A 7 W motor turns at 6,300 rpm and drives the brush roller of a floor robot through this pinion, which sits on a knurled steel shaft of 2.3 mm and meshes with an acetal wheel of 44 teeth, module 0.8, shifted inward by 0.3 modules, on an axis 23.2 mm away. From the motor's front face, the knurl spans 6.6 to 9.8 mm and measures 2.35 mm across, the wheel spans 6.7 to 10.2 mm, the shaft ends at 10.4 mm and a cover follows at 10.7 mm. If hair stops the roller, the torque here reaches 43 mN·m; one is needed per robot, 100,000 a year.

The centre distance leaves 14 teeth. They are shifted outward by 0.3 modules, which thickens their roots, and measure 13.3 mm over the tips.

The pinion holds on a thin shaft by its press fit alone, next to a warm motor. A plastic bore could creep and slip there at 43 mN·m, so I choose bronze. There are 3.7 mm of metal between bore and tooth root to keep the fit tight.

Its section is the same from end to end, with a plain 2.3 mm bore. A powder press can form that in one stroke, so at this volume no teeth need cutting. The 4 mm width covers the 3.5 mm wheel with 0.2 to 0.3 mm over at each side when the pinion is pressed on flush with the shaft's end.

The model, in build123d:

```python
"""Roller pinion. Its end toward the motor lies on z = 0, 6.4 mm from the motor's front face."""

import math
from build123d import *

DRAFT = 0.7
PINION_TEETH, SHIFT = 12, 0.3
PINION_WIDTH = 4
ROLLER_SHAFT = 2.3
ROLLER_MODULE, ROLLER_TEETH = 0.8, (14, 44, 13, 26)  # pinion, idler, its pinion, drive gear
MOTOR_ANGLE = 25


def polar(r, angle, centre=(0, 0)):
    return centre[0] + r * math.cos(math.radians(angle)), centre[1] + r * math.sin(math.radians(angle))


def outline(points):
    """A face through corners (x, y) or (x, y, radius)."""
    corners, ends = [Vector(*p[:2]) for p in points], []
    for k, (corner, point) in enumerate(zip(corners, points)):
        if len(point) < 3 or not point[2]:
            ends.append((corner, None, corner))
            continue
        back, on = (corners[k - 1] - corner).normalized(), (corners[(k + 1) % len(corners)] - corner).normalized()
        half = math.acos(back.dot(on)) / 2
        run, rise = point[2] / math.tan(half), point[2] / math.sin(half) - point[2]
        ends.append((corner + back * run, corner + (back + on).normalized() * rise, corner + on * run))
    edges = []
    for (start, middle, end), following in zip(ends, ends[1:] + ends[:1]):
        if middle is not None:
            edges.append(Edge.make_three_point_arc(start, middle, end))
        if (following[0] - end).length > 1e-6:
            edges.append(Edge.make_line(end, following[0]))
    face = Face(Wire(edges))
    return face if face.normal_at().Z > 0 else -face


def rect(x0, x1, y0, y1, r=0):
    return outline([(x0, y0, r), (x1, y0, r), (x1, y1, r), (x0, y1, r)])


def disc(at, d):
    return Pos(*at) * Face(Wire.make_circle(d / 2))


def discs(points, d):
    return [disc(at, d) for at in points]


def gear(module, teeth, shift, phase=0):
    """Involute teeth of 20 degrees, with a tooth on the angle phase and 0.16 modules of backlash to a pair."""
    pressure, pitch = math.radians(20), module * teeth / 2
    base, root, tip = pitch * math.cos(pressure), pitch - module * (1.25 - shift), pitch + module * (1 + shift)
    involute = lambda angle: math.tan(angle) - angle
    thick = (math.pi / 2 + 2 * shift * math.tan(pressure) - 0.08) / teeth + involute(pressure)
    half = lambda r: math.degrees(thick - involute(math.acos(min(base / r, 1))))
    flank = [root, max(pitch, (root + tip) / 2 - 0.2 * module), tip]
    edges = []
    for k in range(teeth):
        middle = phase + 360 * k / teeth
        rise, fall = [polar(r, middle - half(r)) for r in flank], [polar(r, middle + half(r)) for r in reversed(flank)]
        edges += [Edge.make_three_point_arc(*rise), Edge.make_line(rise[-1], fall[0]), Edge.make_three_point_arc(*fall)]
        edges.append(Edge.make_line(fall[-1], polar(root, middle + 360 / teeth - half(root))))
    return Face(Wire(edges))


def pinion_teeth(module, teeth=PINION_TEETH, phase=0):
    return gear(module, teeth, SHIFT, phase)


def edges_at(shape, z):
    return shape.edges().filter_by(lambda edge: all(abs((edge @ t).Z - z) < 1e-3 for t in (0, 0.5, 1)))


def rooted(solid, z, r):
    """The solid with a fillet all round its foot, where it stands on a floor at z."""
    box = solid.bounding_box()
    floor = Solid.extrude(Pos(0, 0, z) * rect(box.min.X - 3, box.max.X + 3, box.min.Y - 3, box.max.Y + 3), (0, 0, math.copysign(1, z - box.center().Z)))
    whole = (solid + floor).solid()
    return (whole.fillet(r, edges_at(whole, z).filter_by(lambda edge: solid.distance_to(edge @ 0.5) < 0.01)) - floor).solid()


def prism(face, z0, z1, draft=DRAFT, on=Plane.XY, edge=0, root=0):
    """The sketch at its size on z0, drawn in by the draft toward z1. Heights under 3 need none. Radii: edge on z1, root round the foot on z0."""
    solid = Solid.extrude(Pos(0, 0, z0) * face, (0, 0, z1 - z0))
    if draft and abs(z1 - z0) > 2.9:
        sides = [side for side in solid.faces() if abs(side.normal_at().Z) < 0.01]
        solid = solid.draft(sides, Plane((0, 0, z0), z_dir=(0, 0, z1 - z0)), draft)
    if edge:
        solid = solid.fillet(edge, edges_at(solid, z1))
    return on.location * (rooted(solid, z0, root) if root else solid)


def pad(faces, z0, z1, draft=DRAFT, on=Plane.XY, within=None, outside=None, mode=Mode.ADD, edge=0, root=0):
    solids = [prism(face, z0, z1, draft, on, edge, root) for face in (faces if isinstance(faces, list) else faces.faces())]
    if within:
        solids = [bit for solid in solids for bit in (solid & within).solids()]
    if outside:
        solids = [bit for solid in solids for bit in (solid - outside).solids()]
    add(solids, mode=mode)


def pocket(faces, z0, z1, draft=DRAFT, on=Plane.XY, within=None, edge=0):
    pad(faces, z0, z1, draft, on, within, mode=Mode.SUBTRACT, edge=edge)


def holes(points, d, z0, z1, on=Plane.XY):
    pocket(discs(points, d), z0, z1, 0, on)


teeth = pinion_teeth(ROLLER_MODULE, ROLLER_TEETH[0], MOTOR_ANGLE + 180)
bore = ROLLER_SHAFT

with BuildPart() as part:
    pad(teeth, 0, PINION_WIDTH, 0)
    holes([(0, 0)], bore, 0, PINION_WIDTH)

result = part.part
```
